When the height axis of a scanner runs too far up, each of its two runners must be caught 134 mm below the upper end plate's inner face. An M4 set screw stands 8 mm out of that face on each runner's line, and the catching end carries a cup with a 2 mm floor and a 10 mm rubber buffer, whose M4 stud reaches 8 mm past the cup. After 2 mm of squeeze the runner lands on the cup's rim with up to 1,700 N, if one side meets first. There is room for 12 mm around the line; 80 are needed a year.

This is a strut 134 − 2 − 10 = 122 mm long, loaded at a free end. Counting the cup, the load sits 132 mm from the root.

Buckling sets the diameter. In aluminium, a 6 mm rod fixed at one end gives way at π² x 70,000 x 64 / (4 x 132²) = 630 N, which is too little. A 10 mm rod holds about 4,900 N, nearly three times the load. At the threads 66 mm² remain, so the stress there is 26 MPa.

I saw 6061 bar, face it and tap M4 at both ends, 10 mm deep, which takes the set screw and the buffer's stud with 2 mm to spare. The faced ends matter, since they set the stopping point and keep the strut upright on the plate.

CAD program (CadQuery, mm):

```python
"""Z stop pillar. The end at z = 0 stands on the upper end plate's inner face, and +Z points down in the scanner."""

import cadquery as cq

PITCH = {3: 0.5, 4: 0.7, 5: 0.8, 6: 1, 8: 1.25}
END_T = 12
BUFFER_L = 10
CUP = dict(floor=2)
NARROW = dict(length=362, runner=104, near=76)
Z_UNIT = dict(kind=NARROW, stroke=88)


def tap(body, end, d, depth):
    """Blind threads, with the tap drill's run-out."""
    body = body.faces(end).workplane(origin=(0, 0, 0)).hole(d, depth)
    return body.faces(end).workplane(origin=(0, 0, 0)).hole(d - PITCH[d], depth + 3 * PITCH[d])


def pillar_length(unit):
    k = unit["kind"]
    return k["length"] - END_T - CUP["floor"] - BUFFER_L - (k["near"] + unit["stroke"] + k["runner"] / 2)


unit = Z_UNIT

pillar = cq.Workplane("XY").circle(5).extrude(pillar_length(unit))
pillar = tap(pillar, "<Z", 4, 10)
pillar = tap(pillar, ">Z", 4, 10)

result = pillar
```
